One part at a quadcopter's tail holds the battery plug and both antennas; 2,000 a year.

Datum: body centre line, y aft, z up from the deck.
- Two round posts, 5 mm across, at (±13.5, 163), between the deck and a lid at z = 25. The holder hangs on these alone.
- Battery plug, 21 × 10 × 36 mm: foot centre at y = 170, z = 18.5, leaning back 25°. Each broad face has a recess 13 mm wide, 2.5 mm high and 0.8 mm deep, 2 mm above the foot. Two 6.3 mm leads leave the foot, 11 mm apart.
- Plugging in pushes with 60 N along the plug; unplugging must not pull it out.
- Antenna socket, 6.35 mm thread, parallel to the plug and 12 mm behind.
- T antenna across the tail at y = 194, z = 3.5: shank 2.6 mm, middle block 12 × 9 × 4 mm.
- Takes knocks in hard landings.

Knocks, grips and snaps all ask for something soft, so the holder is one TPU moulding. Two sleeves, 8.6 mm outside, slide over the posts and are trapped between deck and lid.

The plug sits in a closed pocket 0.3 mm tight on each side. A 2.5 mm floor with two lead holes takes the push: 60 N on about 119 mm² is 0.5 MPa. A 0.5 mm barb in each broad wall drops into the plug's recess and is to hold it when the battery is pulled off. If that takes as much as plugging in, 60 N on the two barbs' 12 mm² is 5 MPa, which may force such soft ledges out of the recesses. How far the holder gives under 60 N, and whether the barbs hold, has to be tried.

Behind the pocket a 3 mm shelf with a 6.5 mm hole takes the antenna socket. Two forks reach aft and snap over the T antenna's shank through a 1.8 mm mouth. A notched saddle between them seats its middle block.

Upright outer walls are drafted for a straight pull. The sleeves' bores are parallel, to fit the posts, and have to be pushed off their pins. The leaning pocket and its barbs, the leaning holes and the forks' round seats are undercut, and rely on the soft material to stretch off the core.

CAD program (CadQuery, mm):

```python
"""Antenna holder. Here z counts from the ground, and the deck lies at z = 17. Two sleeves on the rear standoffs; between two cheeks a closed pocket for the battery plug and a shelf for the SMA socket; two forks and a saddle for the T antenna."""

import math
import cadquery as cq

BOTTOM_T = 3
ARM_T = 8
MIDDLE_T = 3
INSIDE_H = 25
BOTTOM_Z = 3  # the aircraft stands on its bolt heads
ARM_Z = BOTTOM_Z + BOTTOM_T
MIDDLE_Z = ARM_Z + ARM_T
DECK_Z = MIDDLE_Z + MIDDLE_T
TOP_Z = DECK_Z + INSIDE_H
TAIL_POST = (13.5, 163)
STANDOFF_D = 5
DRAFT = 1
XT_AT, TAIL_LEAN, XT_W, XT_T, XT_L, XT_PITCH = (170, 35.5), 25, 21, 10, 36, 11  # XT90
XT_LATCH_AT, XT_LATCH_W, XT_LATCH_H, XT_LATCH_DEEP = 2, 13, 2.5, 0.8  # a recess in each broad face of its cap
ANTENNA_BEHIND = 12
SLEEVE_D, SHELF_TOP, SHELF_T, SHELF_END, SHELF_HOLE = 8.6, 8, 3, 18.5, 6.5
POCKET_GRIP, POCKET_FLOOR, POCKET_FRONT, POCKET_BACK, LEAD_HOLE = 0.3, 2.5, 7.3, 7.8, 6.8
CHEEK_T, CHEEK_TOP = 3, [(171, 42), (172, 46), (175, 48), (182, 44.5)]
FORK_X, FORK_T, FORK_H, FORK_END, FORK_MOUTH, FORK_GRIP = 14.2, 3, 8, 201, 1.8, 0.15
SADDLE_W = 6
T_BOX_PLAY = 0.4
T_Y = 194
T_Z = 20.5
T_SHANK = 2.6
T_BOX = (12, 9, 4)


def pair(*points):
    return [(side * x, y) for x, y in points for side in (1, -1)]


def profile(points, plane="XZ"):
    """A closed section to revolve or extrude."""
    return cq.Workplane(plane).polyline(points).close()


def on_plug(along, behind=0):
    """y and z of a point so far along the battery plug's axis, and so far behind it."""
    s, c = math.sin(math.radians(TAIL_LEAN)), math.cos(math.radians(TAIL_LEAN))
    return (XT_AT[0] + along * s + behind * c, XT_AT[1] + along * c - behind * s)


CHEEK_X, CHEEK_FOOT = XT_W / 2 - POCKET_GRIP, (TAIL_POST[1] + SLEEVE_D / 2 + 1, DECK_Z)
HOLDER_UNDERSIDE = [on_plug(-POCKET_FLOOR, -POCKET_FRONT), on_plug(-POCKET_FLOOR, POCKET_BACK), on_plug(SHELF_TOP - SHELF_T, POCKET_BACK), on_plug(SHELF_TOP - SHELF_T, SHELF_END)]


def holder_bores():
    """What lies along the plug's axis: the pocket with a barb in each broad wall, the leads' holes in its floor, and the SMA socket's hole."""
    wall, tip = XT_T / 2 - POCKET_GRIP, XT_T / 2 - XT_LATCH_DEEP
    bores = cq.Workplane("XY").rect(2 * CHEEK_X, 2 * wall).extrude(XT_L).edges("|Z").fillet(0.6)
    barb = [(wall, XT_LATCH_AT), (tip, XT_LATCH_AT), (tip, XT_LATCH_AT + XT_LATCH_H / 3), (wall, XT_LATCH_AT + XT_LATCH_H)]
    for side in (1, -1):
        bores = bores.cut(profile([(side * y, z) for y, z in barb], "YZ").extrude(XT_LATCH_W / 2 - 0.5, both=True))
    leads = cq.Workplane("XY").pushPoints(pair((XT_PITCH / 2, 0))).circle(LEAD_HOLE / 2).extrude(-POCKET_FLOOR)
    socket = cq.Workplane("XY", origin=(0, ANTENNA_BEHIND, SHELF_TOP - SHELF_T)).circle(SHELF_HOLE / 2).extrude(XT_L)
    return bores.union(leads).union(socket).rotate((0, 0, 0), (1, 0, 0), -TAIL_LEAN).translate((0, *XT_AT))


post_y, top, waist = TAIL_POST[1], CHEEK_TOP[2][1], XT_AT[1]
lean, shelf_edge = math.tan(math.radians(DRAFT / 2)), on_plug(SHELF_TOP, SHELF_END - SHELF_T / 2)
deck = cq.Workplane("XY", origin=(0, 0, DECK_Z))

wall = [(CHEEK_X + lean * (waist - DECK_Z), DECK_Z), (CHEEK_X + CHEEK_T + lean * (top - DECK_Z), DECK_Z), (CHEEK_X + CHEEK_T, top), (CHEEK_X + lean * (top - waist), top), (CHEEK_X, waist)]
part = profile(wall).extrude(-FORK_END).mirror("YZ", union=True)
part = part.intersect(
    profile([(post_y, DECK_Z), CHEEK_FOOT, *HOLDER_UNDERSIDE[1:], shelf_edge, *reversed(CHEEK_TOP), (post_y, TOP_Z)], "YZ").extrude(FORK_X, both=True)
)

front = HOLDER_UNDERSIDE[0][0] + (TOP_Z - HOLDER_UNDERSIDE[0][1]) * math.tan(math.radians(TAIL_LEAN))
part = part.union(
    profile([*HOLDER_UNDERSIDE, shelf_edge, on_plug(SHELF_TOP, XT_T / 4), (front, TOP_Z)], "YZ").extrude(CHEEK_X + CHEEK_T / 2, both=True)
)

forks = deck.pushPoints(pair((FORK_X + FORK_T / 2, (post_y + FORK_END) / 2))).rect(FORK_T, FORK_END - post_y).extrude(FORK_H, taper=DRAFT)
saddle = deck.center(0, T_Y).rect(2 * FORK_X + FORK_T, SADDLE_W).extrude(T_Z - DECK_Z, taper=DRAFT)
part = part.union(forks).union(saddle)
# the antenna's middle lies in a notch of the saddle
part = part.cut(cq.Workplane("XY", origin=(0, T_Y, T_Z)).box(T_BOX[0] + T_BOX_PLAY, *T_BOX[1:]))

sleeve = cq.Solid.makeCone(SLEEVE_D / 2, SLEEVE_D / 2 - lean * INSIDE_H, INSIDE_H)
part = part.union(deck.pushPoints(pair(TAIL_POST)).eachpoint(lambda loc: sleeve.moved(loc), True))
part = part.cut(deck.pushPoints(pair(TAIL_POST)).circle(STANDOFF_D / 2).extrude(INSIDE_H))
part = part.cut(holder_bores())

shank = cq.Workplane("YZ", origin=(0, T_Y, T_Z)).circle(T_SHANK / 2 - FORK_GRIP).extrude(2 * FORK_X, both=True)
mouth = (
    cq.Workplane("YZ", origin=(0, T_Y, T_Z))
    .polyline([(-FORK_MOUTH / 2, 0), (FORK_MOUTH / 2, 0), (FORK_MOUTH / 2, 1), (FORK_MOUTH, FORK_H), (-FORK_MOUTH, FORK_H), (-FORK_MOUTH / 2, 1)])
    .close()
    .extrude(2 * FORK_X, both=True)
)
part = part.cut(shank.union(mouth))

result = part
```
